Design the housing that carries a robot's drive wheel, so that the gearhead's shaft only has to turn it.

The datum is the inner face of an 8 mm suspension plate, where the gearhead's flange sits; positions run outward. The plate has a 56.3 hole and four M5 clearance holes on a 70 circle. Long screws pass housing and plate and end in the gearhead. The gearhead has a 50 mm centring spigot, 3 long, and its keyed shaft plugs into the axle, so both must share one axis.

The axle, up to 28 in diameter, is pushed in from the gearhead's side with its two 6004 bearings (42 outside, 12 wide) already on. They occupy 50 to 62 and 68 to 80. The wheel's centre is at 90, its hub starts at 86, and its rim is 114 inside.

Wheel load is 245 N, with 2 kN blows from floor lips. We need 120 a year.

Everything here depends on one axis: the gearhead's spigot, the bearings and the axle must line up. A turned part gives that directly, because the 50 mm register and the 42 H7 bearing seat are bored in one chucking from the same end.

The bearings enter from that end and stop against a lip of 34 mm bore at the far side. A circlip groove behind them, at 50 mm, holds the outer rings. Between register and seat the bore opens to 43 mm, so the bearings slide in freely.

The 84 mm flange lies on the outside of the plate, and a 56 mm pilot enters its hole with play. The spigot does the centring, not the plate. The barrel is 54 mm outside and ends at 83 mm, 3 mm short of the wheel's hub.

Aluminium 6061-T6 is enough. A 2 kN blow at the wheel gives 2,000 x 74 = 148 N m at the flange, or 16 MPa in the barrel.

The model, in CadQuery:

```python
"""Bearing housing."""

import math
import cadquery as cq

SIDES = (-1, 1)  # left and right
CLEAR = {3: 3.4, 4: 4.5, 5: 5.5, 6: 6.6, 8: 9}  # clearance holes, ISO 273
PLATE = 8
FLANGE_PCD = 70
SPIGOT_D = 50
HOUSING_PILOT, HOUSING_FLANGE, HOUSING_D, HOUSING_LENGTH, HOUSING_LIP, HOUSING_ROOM = 56, 84, 54, 83, 34, 43
BEARING_6004 = (20, 27, 42, 12)  # bore, inner ring, outside, width
BEARING_Z, SPACER = 50, 6
SEAT_END = BEARING_Z + 2 * BEARING_6004[3] + SPACER
HOUSING_GROOVE = (44.5, 1.85)


def square(pitch):
    return [(a * pitch / 2, b * pitch / 2) for a in SIDES for b in SIDES]


FLANGE_HOLES = square(FLANGE_PCD / math.sqrt(2))


def turned(profile):
    """A body of revolution about z from corners (diameter, z)."""
    return cq.Workplane("XZ").polyline([(d / 2, z) for d, z in profile]).close().revolve(360, (0, 0, 0), (0, 1, 0))


seat, (groove, width) = BEARING_6004[2], HOUSING_GROOVE  # H7 for two 6004
housing = turned([(SPIGOT_D + 1, 0.5), (HOUSING_PILOT - 1, 0.5), (HOUSING_PILOT, 1), (HOUSING_PILOT, PLATE), (HOUSING_FLANGE, PLATE), (HOUSING_FLANGE, 2 * PLATE),
                  (HOUSING_D, 2 * PLATE), (HOUSING_D, HOUSING_LENGTH - 1), (HOUSING_D - 2, HOUSING_LENGTH), (HOUSING_LIP, HOUSING_LENGTH), (HOUSING_LIP, SEAT_END),
                  (seat, SEAT_END), (seat, BEARING_Z), (groove, BEARING_Z), (groove, BEARING_Z - width), (seat, BEARING_Z - width), (seat, BEARING_Z - 5),
                  (HOUSING_ROOM, BEARING_Z - 6), (HOUSING_ROOM, 4.5), (SPIGOT_D, 4.5), (SPIGOT_D, 1)])

# root of the barrel on the flange
reach = HOUSING_D / 2 + 1
housing = housing.edges(
    cq.selectors.BoxSelector((-reach, -reach, 2 * PLATE - 0.1), (reach, reach, 2 * PLATE + 0.1), boundingbox=True)
).fillet(2)

housing = (
    housing.copyWorkplane(cq.Workplane("XY", origin=(0, 0, 2 * PLATE)))
    .pushPoints(FLANGE_HOLES)
    .hole(CLEAR[5])
)

result = housing
```
